Design the guard over the holding brake at the rear end of a press unit. It keeps fingers and dust off a turning disc and a small cable plug. Sizes in mm, from the brake's axis and the lid's rear face.

- Brake: 46 in diameter, 28 deep over its screw heads, giving off 7 W whenever the ram may move.
- Plug and slack leads lie above the brake, up to 62 over the axis. A lid window, 34 to 70 over the axis, must be covered too. A cable grip, 11 wide and 13 deep, stands 18 aside and 28.5 up.
- Lid: 65 wide, from 32.5 below to 81.5 above the axis; two M4 threads on the centre line, 76.7 above and 27.7 below. The cover may not overhang the lid.
- Depth at most 35.
- It comes off for service from the rear. No load but knocks.

We need 300 a year.

With 7 W to shed and no mould to pay for, I mill the cover from 6061 and anodise it. Aluminium spreads the heat; the temperature inside is to be tested.

The cover is 52 x 112 x 31 mm. Sides and back are 2 mm thick, which leaves a room 48 mm wide and 29 deep: 1 mm round the brake and over its screw heads, and 0.5 mm beside the cable grip. The inside is cut first, while the walls are still thick and don't chatter.

The two ends are 7.5 mm thick, because the screws run through them for the full depth. Each 4.5 mm hole keeps about 1.5 mm of metal on both sides. The screws are therefore reached from the rear, and the room needs no inner bosses. Its 6.5 mm corner radius lets one cutter rough and finish it.

The part in OpenSCAD (millimetres):

```openscad
// Brake cover.

$fn = 96;

BODY_AF = 65;
FLAT = BODY_AF / 2;
CASE_H = 114;
CASE_MID = CASE_H / 2 - FLAT;
CASE_POCKET_R = 6.5;
COVER_W = 52;
COVER_H = 112;
COVER_L = 31;
COVER_R = 5;
COVER_WALL = 2;
COVER_END = 7.5;
COVER_SCREW_IN = 3.8;
COVER_EDGE = 1;
CLEAR_4 = 4.5;  // clearance hole for an M4 screw
eps = 0.01;

// Centred outline with rounded corners.
module case_outline(w, h, r) {
    offset(r) square([w - 2 * r, h - 2 * r], center = true);
}

// Rounded block, chamfered around its far end.
module cover_body() {
    hull()
        for (x = [-1, 1], y = [-1, 1])
            translate([x * (COVER_W / 2 - COVER_R), y * (COVER_H / 2 - COVER_R), 0]) {
                cylinder(r = COVER_R, h = COVER_L - COVER_EDGE);
                translate([0, 0, COVER_L - COVER_EDGE])
                    cylinder(r1 = COVER_R, r2 = COVER_R - COVER_EDGE, h = COVER_EDGE);
            }
}

module cover() {
    // The open side lies at y = 0 and the cover extends toward +y.
    translate([0, 0, CASE_MID])
        rotate([-90, 0, 0])
            difference() {
                cover_body();

                // room
                translate([0, 0, -eps])
                    linear_extrude(COVER_L - COVER_WALL + eps)
                        case_outline(COVER_W - 2 * COVER_WALL, COVER_H - 2 * COVER_END, CASE_POCKET_R);

                // screw holes
                for (s = [-1, 1])
                    translate([0, s * (COVER_H / 2 - COVER_SCREW_IN), -eps])
                        cylinder(d = CLEAR_4, h = COVER_L + 2 * eps);
            }
}

cover();
```
